60,000 a year: the front lip of an underwater scooter's duct. It leads water in, holds a removable guard, and should look like metal.

Datum: duct axis, z aft from the inlet plane, x level toward the scooter's hull; y then points up in the duct that is on the right as seen from the front, and down in the other.
- Duct sleeve: front end at z 14.5, 108 mm outside, mouth 104.2 mm, with an inward key 3 mm wide from z 17, at -x.
- Duct liner: front face at z 19, just inside the mouth. It pushes forward with the propeller's 40 N.
- Guard: rim 96 mm across and 1.2 thick at the front; skirt 94.6 mm outside in front and 94.2 at z 13.5, reaching z 18.8. Four L-shaped slots in the skirt, open aft, take lugs 5.5 wide from z 11.5 to 14.5, centred at x -14.5 and 22 on the +y side and, half a turn on, at x 14.5 and -22 on the -y side. At top and bottom a sprung ridge reaches radius 47.65 behind z 14.9.

A knock on the guard brings 100 N aft. Sea water to 40 m.

ABS is the plastic that takes chrome plating best, so a moulded ring gives the metal look without metal's cost. The ABS doesn't corrode, but its plating of copper, nickel and chromium can: sea water gets in at pores and scratches, and lifts it. Order the plating for marine use, with two layers of nickel under microporous chromium, and tell the user to rinse the ring after each dive. The outside swells in an arc from 97 mm at the lip to 108 mm at the sleeve, flush with it.

A spigot reaches 4.5 mm into the sleeve and is bonded there. Have the plater mask it, so that the glue grips bare ABS and not plating that can lift. The liner's 40 N bears on the spigot's end: spread over π × 104 × 4.5 = 1,470 mm² of glue, that is 0.03 MPa. A knock goes the other way, from the guard's rim to the ring's front face and through its shoulder into the sleeve, without loading the glue.

Four lugs stand 1.35 mm inward for the guard's slots. Two notches, 2.4 mm wide, take its ridges and hold it from turning back. A third notch fits the sleeve's key, so the ring can only be glued in the right position. A groove from the rear cores the section. The wall inside it is 1.4 mm thick, but the one outside grows to 3.6 mm at the shoulder, and the lip ahead of it is solid, up to 3.7 mm. Chrome shows every sink, so the moulder must gate and pack the ring for these thick places.

The model, in CadQuery:

```python
"""Inlet ring."""

import math
import cadquery as cq

DUCT_R = 54
LEAN = math.tan(math.radians(0.75))  # draft on lugs and notches
BOND = 0.1
RING_END = 14.5
RIM_R, RIM_THICK = 48, 1.2
SLEEVE_MOUTH = 52
SKIRT_R, LUGS_X, LUG_WIDE, LUG_Z, LUG_TIP = 47.3, (-14.5, 22), 5.5, (11.5, RING_END), 45.9  # four lugs of the inlet ring hold the guard as a bayonet
CLICK_Z = (14.9, 17.5)
CLICK_HALF = 1.2
LINER_START = 19
KEY_WIDE = 3
KEY_Z = 17


def drafted(x0, x1, y0, y1, start, end, inset=0.0, lean=LEAN):
    """A prism over an oblong that narrows from start to end by its draft."""
    wide, deep = x1 - x0 - 2 * inset, y1 - y0 - 2 * inset
    draft = 2 * lean * abs(end - start)
    return (
        cq.Workplane("XY", origin=((x0 + x1) / 2, (y0 + y1) / 2, start))
        .rect(wide, deep)
        .workplane(offset=end - start)
        .rect(wide - draft, deep - draft)
        .loft(ruled=True)
    )


def opposite(body):
    """What stands on one side of a duct, and its twin half a turn on."""
    return body.union(body.rotate((0, 0, 0), (0, 0, 1), 180))


spigot, bore = SLEEVE_MOUTH - 0.05, SKIRT_R - 0.05

lug_band = (
    cq.Workplane("XZ")
    .polyline([(LUG_TIP + 0.4, LUG_Z[0]), (SKIRT_R + 0.5, LUG_Z[0]), (SKIRT_R + 0.5, LUG_Z[1]), (LUG_TIP, LUG_Z[1])])
    .close()
    .revolve(360, (0, 0, 0), (0, 1, 0))
)
lugs = cq.Workplane("XY")
for x in LUGS_X:
    lugs = lugs.add(drafted(x - LUG_WIDE / 2, x + LUG_WIDE / 2, 34, DUCT_R, LUG_Z[1], LUG_Z[0]))
lugs = opposite(lugs.combine()).intersect(lug_band)

ring = (
    cq.Workplane("XZ")
    .moveTo(RIM_R + 0.6, RIM_THICK)
    .threePointArc((52, 7.2), (DUCT_R, RING_END))
    .polyline(
        [
            (spigot, RING_END),
            (spigot - 0.05, LINER_START - 0.4),
            (spigot - 0.4, LINER_START),
            (spigot - 1.5, LINER_START),
            (spigot - 1.7, 7.5),
            (SKIRT_R + 1.5, 7.5),
            (SKIRT_R + 1.35, CLICK_Z[1]),
            (bore + 0.04, CLICK_Z[1]),
            (bore, RING_END),
            (SKIRT_R + 0.1, RIM_THICK + 0.3),
            (SKIRT_R + 0.4, RIM_THICK),
        ],
        includeCurrent=True,
    )
    .close()
    .revolve(360, (0, 0, 0), (0, 1, 0))
    .union(lugs)
    .cut(opposite(drafted(-CLICK_HALF, CLICK_HALF, LUG_TIP, SKIRT_R + 2.2, CLICK_Z[0] - 0.2, LINER_START, 0, -LEAN)))
    .cut(drafted(-DUCT_R, -SKIRT_R - 2.2, -KEY_WIDE / 2, KEY_WIDE / 2, KEY_Z - 0.3, LINER_START + 1, -BOND, -LEAN))  # takes the sleeve's key
)

result = ring
```
